- The upright hinge pin on which a powered leg turns in and out; 20 a year.
- Datum: the outer face of the upper ear of a fork. The fork is 72 mm over both ears, and each ear is 16 mm thick.
- Bores: 16 mm in the upper ear, 12 mm in the lower one.
- Between the ears turns a block 36 mm high with two greased bronze bushes, 16 mm in bore and 15 mm long, flush with its ends apart from their flanges.
- The ears must not be drawn together, or the block will bind.
- Moment across the pin: up to 205 N m. Weight along it: about 750 N.
- Below the fork, 20 mm is free.
- It must come out for service with hand tools.

The ears' centres are 56 mm apart, so 205 N m puts 3.7 kN on each. At the bushes, 17.5 mm inward, the shank bends with 64 N m: about 161 MPa in 16 mm of steel. At the step to the 12 mm spigot it is about 174. Heat-treated 42CrMo4 carries both with ease.

The step is also the answer to binding. The shank's shoulder sits on the inside of the lower ear, and a nut on the M10 thread clamps that ear alone. The head stays 0.2 mm above the upper ear, so the fork is never squeezed.

The thread reaches 16 mm below the fork, enough for a washer and a lock nut. An 8 mm hexagon socket in the head holds the pin while the nut is turned. The pin is turned and threaded against the tailstock, then broached.

The model, in OpenSCAD:

```openscad
// Yaw pin.

$fn = 96;

HIP_DROP = 80;
PIN_PLAY = 0.06;
SMALL_BUSH = [16, 20, 26];
PIN_HEAD = 4;
PIN_THREAD = 10;
PIN_THREAD_LENGTH = 16;
BUSH_ROOM = 2;  // the flange and its end play
BLOCK_HALF = 18;
EAR = 16;
// a pivot pin's seat in the far ear, its hexagon socket, the air under its head
PIN_SPIGOT = 12;
PIN_SOCKET = [8, 6];
PIN_LIFT = 0.2;
eps = 0.01;

EAR_GAP = BLOCK_HALF + BUSH_ROOM;
EAR_TOP = HIP_DROP + EAR_GAP + EAR;
EAR_BOTTOM = HIP_DROP - EAR_GAP - EAR;
YAW_PIN = [EAR_TOP - EAR_BOTTOM, EAR];

THREAD_RELIEF = [7.8, 2];  // diameter, width

// Thread, spigot, shank, head. The nut clamps the far ear against the shank's shoulder, and leaves the fork unbent.
module pivot_profile(grip, ear, chamfer = 0.3, thread_chamfer = 1) {
    thread = PIN_THREAD / 2;
    spigot = (PIN_SPIGOT - 0.03) / 2;
    shank = (SMALL_BUSH[0] - PIN_PLAY) / 2;
    head = 22 / 2;
    relief = THREAD_RELIEF[0] / 2;

    end = -grip - PIN_THREAD_LENGTH;
    neck = 1 - grip;
    shoulder = ear - grip;

    polygon([
        [0, end],
        [thread - thread_chamfer, end],
        [thread, end + thread_chamfer],
        [thread, neck - THREAD_RELIEF[1]],
        [relief, neck - THREAD_RELIEF[1]],
        [relief, neck],
        [spigot - chamfer, neck],
        [spigot, neck + chamfer],
        [spigot, shoulder],
        [shank - chamfer, shoulder],
        [shank, shoulder + chamfer],
        [shank, PIN_LIFT],
        [head - chamfer, PIN_LIFT],
        [head, PIN_LIFT + chamfer],
        [head, PIN_HEAD - chamfer],
        [head - chamfer, PIN_HEAD],
        [0, PIN_HEAD]
    ]);
}

module hexagon(flats) {
    circle(d = flats / cos(30), $fn = 6);
}

module make_pivot_pin(grip, ear) {
    flats = PIN_SOCKET[0];
    depth = PIN_SOCKET[1];

    difference() {
        rotate_extrude() pivot_profile(grip, ear);
        translate([0, 0, PIN_HEAD - depth - 2])
            cylinder(d = flats + 0.2, h = depth + 2 + eps);
        translate([0, 0, PIN_HEAD - depth])
            linear_extrude(depth + eps) hexagon(flats);
    }
}

make_pivot_pin(YAW_PIN[0], YAW_PIN[1]);
```
